Each of the two brushes of a robotic pool cleaner is a soft finned mat round a stiff core. Design the core; 60,000 are needed a year.
- Brush length between the end plugs' shoulders: 256 mm.
- End plugs, pushed in by hand: spigots 36.1 mm in diameter at the shoulder, 35.8 near the tip, 15 mm long, each with two opposite slots 4.1 mm wide and over 4 mm deep. Bearing blocks hold the plugs endwise.
- Mat: wrapped round the core and buttoned; 39.4 mm inside, so that it grips by stretch. A rib 1.9 mm wide runs along its inside and stands 0.8 mm in.
- Torque from one plug to the mat: 0.4 N m at work, 3.7 N m when the brush jams.
- The core fills with pool water and drains through the plugs.
- Cost matters more than looks; nobody sees it.

Nothing in the requirements changes along the length, so an extruded profile sawn to 256 mm does the whole job: no mould, no draft, and the same piece for both brushes. PVC extrudes well and stands pool water.

The tube is 40 mm outside, which stretches the mat by 1.5%, and 36 mm inside for the plugs, with a 2 mm wall. Two keys, 4 mm wide and 1.5 high, run along the inside and enter the plugs' slots. In a jam 3.7 N m puts 107 N on each key, about 5 MPa over the spigot's length.

A groove 2 mm wide and 1.2 deep takes the mat's rib. Alone it would leave 0.8 mm of wall. It therefore lies right over a key, where 2.3 mm remains under its floor. The thinnest wall is then 1.35 mm, aslant from the groove's bottom corner to the key's foot, still two thirds more than without the key. There is a groove over each key, so the section is symmetrical and the mat can go on either way round.

The part in OpenSCAD (millimetres):

```openscad
// Brush core. An extruded tube with two keys inside for the plugs, and a groove over each for the mat's rib.

$fn = 192;

brush_l = 256;
core_d = 40;
core_wall = 2;
core_key = [4, 1.5];
core_groove = [2, 1.2];

module profile() {
    difference() {
        union() {
            difference() {
                circle(d = core_d);
                circle(d = core_d - 2 * core_wall);
            }
            for (a = [90, 270])
                rotate(a)
                    translate([core_d / 2 - core_wall, 0])
                        square([2 * core_key[1], core_key[0]], center = true);
        }
        for (a = [90, 270])
            rotate(a)
                translate([core_d / 2, 0])
                    square([2 * core_groove[1], core_groove[0]], center = true);
    }
}

linear_extrude(height = brush_l, center = true)
    profile();
```
